In this robot's shoulder one belt hands over to another, on a wheel that idles on the fixed shaft. Heights z are from the arm's middle plane.

- Shaft Ø7.98, with two bearings, 8 × 16 × 5, at z −10.5 to −5.5 and −3.5 to 1.5. A Ø10.5 spacer lies between their inner rings and must stay in line while the shaft is threaded through.
- Belt from the servo: T5, 6 mm wide, 21 teeth, lane z −14 to −7.5.
- Belt to the elbow: T5, 8 mm wide, 16 teeth, lane z −6.25 to 2.25.
- The arm's root encloses the wheel: walls at z −14.5 and 2.5, the second with a Ø27.9 recess to z 3.75, and room to a radius of 25.5 mm. A Ø21 boss stands on the far wall, up to z −11.5.
- In that room, from z −5.75 up, a guard of the root's runs part of the way round the small wheel, at a radius of 13.9 to 15.1 mm. Three servo leads pass outside it, at z −5.8 to 2.2, and must touch neither belt.

It passes 1.7 N m at stall; the belts pull 105 and 133 N. Ten a year.

Both toothed wheels must turn as one, so they are one piece. No catalogue has this pair, and ten a year suit printing: solid PETG, standing on the large wheel. It needs support in the recess and under the disc, which overhangs that wheel by 7.8 mm.

Between the lanes there is only 1.25 mm. A Ø48 disc fills it, guides both belts and keeps the leads off the servo's belt. A 1 mm flange closes the small wheel's other side; on the large wheel's other side the root's wall is 0.5 mm away.

The bearings sit under the belts. Below the small wheel's grooves 3 mm of plastic is left, enough for 133 N. Both seats are bored after printing, 0.08 mm under size. One shoulder stands back 0.25 mm, so that the spacer sets the distance. The lip between them has an 11 mm hole, which keeps the 10.5 mm spacer in line for the shaft.

A Ø23 recess in the large wheel clears the root's boss by 1 mm.

The part in CadQuery (millimetres):

```python
"""Double pulley."""

import math
import cadquery as cq

SHOULDER_Z = 142
UPPER_L, UPPER_ANGLE = 240, 72
LEAD_IN = 0.4
B688 = (8, 16, 5)
SPACER_PILOT = 11  # keeps a spacer that is shut in between two bearings in line for the shaft
PRESS = 0.08  # a bored seat is so much under its outer ring
FLOAT = 0.25  # one shoulder of each pair of bearings stands back so far, and the spacer alone sets their distance
PITCH, GROOVE_PLAY, FLANGE_T, FLANGE_RISE = 5, 0.1, 1, 0.7  # a flange stands so far above the pitch line
T5 = dict(name="T5", line=0.5, back=0.5, tooth=[(0.9, 1.2), (1.3, 0)])
RELAY_TEETH = 21
RELAY_BELT = 49
ELBOW_TEETH = (16, 22)
SERVO_X = 31
ROOT_R = 24.5
LARGE_WHEEL, SMALL_WHEEL, DOUBLE_BEARINGS = (-14, -7.5), (-6.25, 2.25), (-10.5, -3.5)  # of the double pulley
ARM_SCREWS = [(66.5, 8.5), (125, 26), (199.5, 6.5)]
ROOT_IDLER_AT, TOOTHED_IDLER_AT = (66.5, 6.5), (111, 27.5)
BACK_IDLER_D = 20
IDLER_TEETH = 10
THROW, THROW_ANGLE = 2.2, 160  # the last idler sits on an eccentric, which takes up 3.8 mm of belt


def barrel(d, z0, z1):
    """A boss or a bore between two heights."""
    return cq.Workplane("XY", origin=(0, 0, z0)).circle(d / 2).extrude(z1 - z0)


def seat(d, mouth, floor):
    """A bore with a lead-in chamfer at its mouth."""
    lead_end = mouth + math.copysign(LEAD_IN, floor - mouth)
    return (
        cq.Workplane("XZ")
        .polyline([(0, mouth), (d / 2 + LEAD_IN, mouth), (d / 2, lead_end), (d / 2, floor), (0, floor)])
        .close()
        .revolve(360, (0, 0), (0, 1))
    )


def pitch_radius(teeth):
    return teeth * PITCH / (2 * math.pi)


def flange_d(teeth):
    return 2 * (pitch_radius(teeth) + FLANGE_RISE)


def toothed_wheel(profile, teeth, z0, z1, first=0):
    """One groove lies at the angle first."""
    (tip, depth), (root, _) = profile["tooth"]
    r = pitch_radius(teeth) - profile["line"]
    reach = depth + GROOVE_PLAY
    # the flanks run on past the rim, as far as the groove is deep
    half = [(r - reach, tip + GROOVE_PLAY), (r + reach, 2 * root - tip + GROOVE_PLAY)]
    groove = (
        cq.Workplane("XY", origin=(0, 0, z0))
        .polyline([(x, -y) for x, y in half] + half[::-1])
        .close()
        .extrude(z1 - z0)
    )
    wheel = barrel(2 * r, z0, z1)
    for k in range(teeth):
        wheel = wheel.cut(groove.rotate((0, 0, 0), (0, 0, 1), 360 * k / teeth))
    return wheel.rotate((0, 0, 0), (0, 0, 1), first)


class Belt:
    """The pitch line of a belt that runs anticlockwise round wheels (x, y, radius). It passes a wheel of negative radius with its back."""

    def __init__(self, *wheels):
        self.wheels, self.headings, self.runs = wheels, [], []
        for (x0, y0, r0), (x1, y1, r1) in zip(wheels, wheels[1:] + wheels[:1]):
            span = math.hypot(x1 - x0, y1 - y0)
            self.headings.append(math.atan2(y1 - y0, x1 - x0) - math.asin((r1 - r0) / span))
            self.runs.append(math.sqrt(span ** 2 - (r1 - r0) ** 2))
        self.wraps = [abs(r) * (math.copysign(1, r) * (self.headings[k] - self.headings[k - 1]) % math.tau) for k, (_, _, r) in enumerate(wheels)]
        self.starts = [sum(self.wraps[:k] + self.runs[:k]) for k in range(len(wheels))]
        self.length = sum(self.wraps + self.runs)
        self.teeth = round(self.length / PITCH)

    def point(self, s, out=0.0):
        """The point s along the belt, and so far outside its pitch line."""
        s %= self.length
        k = max(i for i, start in enumerate(self.starts) if start <= s + 1e-9)
        x, y, r = self.wheels[k]
        wound = min(s - self.starts[k], self.wraps[k])
        heading, run = self.headings[k - 1] + wound / r, s - self.starts[k] - wound
        return x + (r + out) * math.sin(heading) + run * math.cos(heading), y - (r + out) * math.cos(heading) + run * math.sin(heading)

    def tooth_angle(self, k):
        """Where a tooth lies on wheel k."""
        step = self.length / self.teeth
        x, y = self.point(round((self.starts[k] + self.wraps[k] / 2) / step) * step)
        return math.degrees(math.atan2(y - self.wheels[k][1], x - self.wheels[k][0]))


def servo_height(belt_teeth, teeth):
    """Where a turret servo stands in its slots when its belt is tight."""
    small, large = map(pitch_radius, teeth)
    free = belt_teeth * PITCH - math.pi * (small + large)
    centres = (free + math.sqrt(free ** 2 - 8 * (large - small) ** 2)) / 4
    return SHOULDER_Z - math.sqrt(centres ** 2 - SERVO_X ** 2)


ELBOW_SERVO_Z = servo_height(RELAY_BELT, (RELAY_TEETH, RELAY_TEETH))
ECCENTRIC_IDLER_AT = (
    ARM_SCREWS[2][0] + THROW * math.cos(math.radians(THROW_ANGLE)),
    ARM_SCREWS[2][1] + THROW * math.sin(math.radians(THROW_ANGLE)),
)  # in the upper arm
IDLERS_AT = [ROOT_IDLER_AT, TOOTHED_IDLER_AT, ECCENTRIC_IDLER_AT]
BELTS = {
    "relay": Belt((0, SHOULDER_Z, pitch_radius(RELAY_TEETH)), (-SERVO_X, ELBOW_SERVO_Z, pitch_radius(RELAY_TEETH))),
    "elbow": Belt((0, 0, pitch_radius(ELBOW_TEETH[0])), *[(*at, -BACK_IDLER_D / 2 - T5["back"]) for at in IDLERS_AT[::2]],
                  (UPPER_L, 0, pitch_radius(ELBOW_TEETH[1])), (*TOOTHED_IDLER_AT, pitch_radius(IDLER_TEETH))),
}
DOUBLE_TOP = SMALL_WHEEL[1] + FLANGE_T

pulley = (
    toothed_wheel(T5, RELAY_TEETH, *LARGE_WHEEL, first=BELTS["relay"].tooth_angle(0) - UPPER_ANGLE)
    .union(barrel(2 * ROOT_R - 1, LARGE_WHEEL[1], SMALL_WHEEL[0]))
    .union(toothed_wheel(T5, ELBOW_TEETH[0], *SMALL_WHEEL, first=BELTS["elbow"].tooth_angle(0)))
    .union(barrel(flange_d(ELBOW_TEETH[0]), SMALL_WHEEL[1], DOUBLE_TOP))
    .cut(barrel(B688[1] + 7, LARGE_WHEEL[0], DOUBLE_BEARINGS[0]))  # clears the arm's far hub
    .cut(seat(B688[1] - PRESS, DOUBLE_BEARINGS[0], DOUBLE_BEARINGS[0] + B688[2]))
    .cut(seat(B688[1] - PRESS, DOUBLE_TOP, DOUBLE_BEARINGS[1] - FLOAT))
    .cut(barrel(SPACER_PILOT, LARGE_WHEEL[0], DOUBLE_TOP))
)

result = pulley
```
